A meter wire's 30 A passes through this part into a folded spring jaw. One end lies inside the jaw, on a flat foot 10.7 mm wide and 12.7 mm long, under lips that hang 9.4 mm above it; a #8-32 screw from below, at the foot's centre, must clamp the two together. At 15.5 mm from that screw stands a #10-32 stud, with a 7 mm square shoulder below to clamp against. On it go a ring lug, a test ear 8.9 mm wide at its foot, and a nut 9.5 mm across flats, whose hexagon, 5.5 mm high, sits on a round collar 6 mm high; it is tightened to 2 N·m. Lug and ear must not swing towards the next pole, 20.6 mm away, and 6 mm of air has to remain. The shop has no brazing. 100,000 are needed each year.

Nothing here has to spring, so half-hard copper, 1.5 mm thick, is the better conductor for the job. The tongue is 8.9 mm wide, giving 13.4 mm², or 2.2 A/mm² away from the holes.

A nut inside the jaw would be awkward to hold, and brazing one on is ruled out. The die draws a collar 1.5 mm high from the strip and taps it, giving 3 mm of thread, nearly four turns, for the screw.

Around the stud the edges turn up into flanges 10.7 mm high and 11.7 mm long. They stand 11.3 mm apart inside, so the lug and ear are caught before they can swing, while the nut still turns. On the 1 mm ear alone its hexagon reaches 14 mm up, 3.3 mm above the flanges, where the wrench takes hold; a lug lifts it further. The part is 14.3 mm wide outside, which leaves 6.3 mm to its neighbour. The flanges start 10.3 mm from the screw, clear of the jaw. The stud hole is 5 mm.

CAD program (build123d, mm):

```python
"""Jaw terminal. A terminal channel about its contact screw, the stud toward +y."""

from build123d import *

CONTACT_Y, STUD_Y, TERMINAL_END = 17.5, 33, 39.5
SCREW_D = 4.17
STUD_HOLE = 5
CHANNEL_T, CHANNEL_R = 1.5, 1.2
CHANNEL_W, FLANGE_H, FLANGE_L = 14.3, 10.7, 11.7
FLOOR_W = CHANNEL_W - 2 * (CHANNEL_T + CHANNEL_R)
FLANGE_X = (CHANNEL_W - CHANNEL_T) / 2
FLANGE = [(FLANGE_X, CHANNEL_T / 2), (FLANGE_X, FLANGE_H)]
COLLAR_H = 1.5  # drawn and tapped for the contact screw
BLADE_W = 11
EDGE_Y = BLADE_W / 2
STANDING = (Align.CENTER, Align.CENTER, Align.MIN)


def both_sides(half):
    """A right half and its mirror image, as one row of corners from left to right."""
    return [(-x, *rest) for x, *rest in half[::-1]] + half


def bent(path, thickness, radius):
    """The section of a strip whose middle follows path, bent to an inside radius at each corner."""
    with BuildSketch() as section:
        with BuildLine():
            FilletPolyline(path, radius=radius + thickness / 2)
        trace(line_width=thickness)
    return section.sketch


def collared(contact):
    """A contact with a tapped collar drawn up from its floor at the origin."""
    with BuildPart() as tapped:
        add(contact)
        Cylinder((SCREW_D + CHANNEL_T) / 2, CHANNEL_T + COLLAR_H, align=STANDING)
        Cylinder(SCREW_D / 2, CHANNEL_T + COLLAR_H, align=STANDING, mode=Mode.SUBTRACT)
    return tapped.part


end = TERMINAL_END - CONTACT_Y
with BuildPart() as terminal:
    with BuildSketch(Plane.XZ.offset(-end)):
        add(bent(both_sides(FLANGE), CHANNEL_T, CHANNEL_R))
    extrude(amount=FLANGE_L)
    with Locations((0, (end - EDGE_Y) / 2)):
        Box(FLOOR_W, end + EDGE_Y, CHANNEL_T, align=STANDING)
    with Locations((0, STUD_Y - CONTACT_Y)):
        Hole(STUD_HOLE / 2)

result = collared(terminal.part)
```
